An upright 12 mm shaft leaves the top of a small gear box on a bag conveyor. We need the piece that closes the opening and holds the shaft's bearing.

Take the box's top face, on the shaft's axis, as datum. The wall is 6 mm thick, with a 22 mm hole on the axis and three M3 threads on a 19 mm radius, 120° apart. The top face reaches at least 26 mm from the axis in every direction; on two opposite sides its edge begins to round off at 23 mm.

The bearing is a bought sintered bronze bush, 12 x 16 x 16. It must stand from 7 mm below the datum to 9 mm above. A gear's back runs against its lower end and a collar on the shaft 0.2 mm above its upper end, so both ends must be free to touch. The gear's teeth push sideways with about 50 N. Yearly need: 1,500.

The shaft's gear must mesh true, so the cap has to centre itself and not rely on screws. A spigot of 21.95 mm fits the wall's 22 mm hole, and the 16 mm bore for the bush is reamed in line with it. I turn the cap from 6061 bar.

A flange 48 across and 3 thick covers the hole and takes three 3.4 mm screw holes on the 19 mm radius. That leaves room for M3 pan heads inside its rim and stays within the box's outline.

The spigot ends 6 mm below the datum and the boss 9 mm above, so 15 of the bush's 16 mm are held. The bush stands 1 mm proud below, so the gear's back rubs on bronze and not on aluminium. The boss is milled to a hexagon 22 across flats, which leaves 3 mm of wall round the bush at its thinnest.

CAD program (CadQuery, mm):

```python
"""Bevel cap."""

import math

import cadquery as cq

MITRE_BACK = 28
BOX_H = 70
CAP_D, CAP_R, CAP_L, CAP_SPIGOT, CAP_AF = 48, 19, 16, 22, 22
TRIPOD = (90, 210, 330)


def turned(*profile):
    """A solid of revolution about z from (diameter, z) corners."""
    return (
        cq.Workplane("XZ")
        .polyline([(d / 2, z) for d, z in profile])
        .close()
        .revolve(360, (0, 0), (0, 1))
    )


below = MITRE_BACK - BOX_H / 2
hexagon = cq.Workplane("XY").polygon(6, CAP_AF / math.cos(math.pi / 6)).extrude(below + CAP_L)
cap = (
    turned((0, below + 1), (CAP_SPIGOT - 0.05, below + 1), (CAP_SPIGOT - 0.05, 0), (CAP_D, 0), (CAP_D, 2.5), (CAP_D - 1, 3), (0, 3))
    .union(hexagon)
    .copyWorkplane(cq.Workplane("XY"))
    .circle(16 / 2)
    .cutThruAll()
    .copyWorkplane(cq.Workplane("XY"))
    .polarArray(CAP_R, TRIPOD[0], 360, 3)
    .circle(3.4 / 2)
    .cutThruAll()
)

result = cap
```
